- One of two posts, 110 mm apart, that form the spine of a 1.55 m robot.
- Each end meets a 6 mm steel plate; the plates' faces are 893.7 mm apart.
- Datum: lower end. Equipment bears on the front and back faces, which must lie 30 mm apart.
- M4 fixings on the centre line. Front: 440.7, 589.7, 613.7, 750.7 and 810.7 mm up. Back: 105.7, 165.7, 755.7 and 885.7 mm up. Only one side can be reached. The sheet on the two upper back fixings ends 1 mm below the upper plate.
- Worst load: a visitor leans on the screen with 80 N, 927 mm up, shared by both posts. That is 37 N m at each foot.
- At 361 mm up, both posts and the cables beside them must pass a round waist of 175 mm. Its centre is 17 mm ahead of the posts' middle.
- 120 a year; dry, out of sight.

Stock tube already has the two flat faces that the equipment needs. I take S235, 20 × 30 × 2 mm, with the 30 mm side along the push. Its section modulus is about 1,340 mm³, so 37 N m gives some 28 MPa at the foot. The narrow 20 mm side leaves room for cables in the waist.

The tube is sawn square to 893.7 mm and welded to both plates. At the top the weld runs along the front and the sides only: on the back even a 2 mm fillet would keep the sheet there from lying flat. The push gives each post little more than 1 N m at that end, so three sides are enough. Mild steel welds without special care, and the powder coat follows the welding.

A 2 mm wall gives an M4 thread fewer than three turns, and a nut cannot be reached inside. So the nine fixings are 6 mm holes for blind rivet nuts, countersunk to 7 mm so that the heads sit flush and the equipment lies flat. Each hole goes through one wall only. They are drilled in a jig, which makes both posts match.

The part in CadQuery (millimetres):

```python
"""Upright."""

import cadquery as cq

FRONT = -1
BACK = 1
BASE_Z1 = 200
BASE_WALL = 2.7
KNEE_BOSS = (82, 685)
RIVET_NUT_D = 6
RIVET_NUT_HEAD = 7
DECK_TOP = BASE_Z1 - BASE_WALL
GAP_POST_L = 39
SKIRT_PLATE_T = 2
SKIRT_PLATE_Z = DECK_TOP + GAP_POST_L
FOOT_Z = SKIRT_PLATE_Z + SKIRT_PLATE_T
FOOT_T = 6
TUBE = (20, 30, 2)
BEAM_Z = 1144
UPRIGHT_L = BEAM_Z - FOOT_Z - 2 * FOOT_T
WAIST_SCREW_Z, TRAY_SCREW_Z = (834, 858), (1000, 1130)
COMPUTER_HOLES = 60
NAV_Z = 380
HOST_Z = 1025


def upright_holes():
    """Heights above the floor of the rivet nuts in the front and in the back wall; the post's lower end, z = 0 in the part, is 244.3 up."""
    return {FRONT: [KNEE_BOSS[1], *WAIST_SCREW_Z, HOST_Z - COMPUTER_HOLES / 2, HOST_Z + COMPUTER_HOLES / 2],
            BACK: [NAV_Z - COMPUTER_HOLES / 2, NAV_Z + COMPUTER_HOLES / 2, *TRAY_SCREW_Z]}


width, depth, wall = TUBE
bore = (
    cq.Workplane("XY")
    .rect(width - 2 * wall, depth - 2 * wall)
    .extrude(UPRIGHT_L)
    .edges("|Z")
    .fillet(1)
)
tube = (
    cq.Workplane("XY")
    .rect(width, depth)
    .extrude(UPRIGHT_L)
    .edges("|Z")
    .fillet(wall + 1)
    .cut(bore)
)
for half, heights in upright_holes().items():
    face = cq.Plane(origin=(0, half * depth / 2, 0), xDir=(0, 0, 1), normal=(0, half, 0))
    tube = (
        tube.copyWorkplane(cq.Workplane(face))
        .pushPoints([(z - FOOT_Z - FOOT_T, 0) for z in heights])
        .cskHole(RIVET_NUT_D, RIVET_NUT_HEAD, 90, depth=2 * wall)
    )

result = tube
```
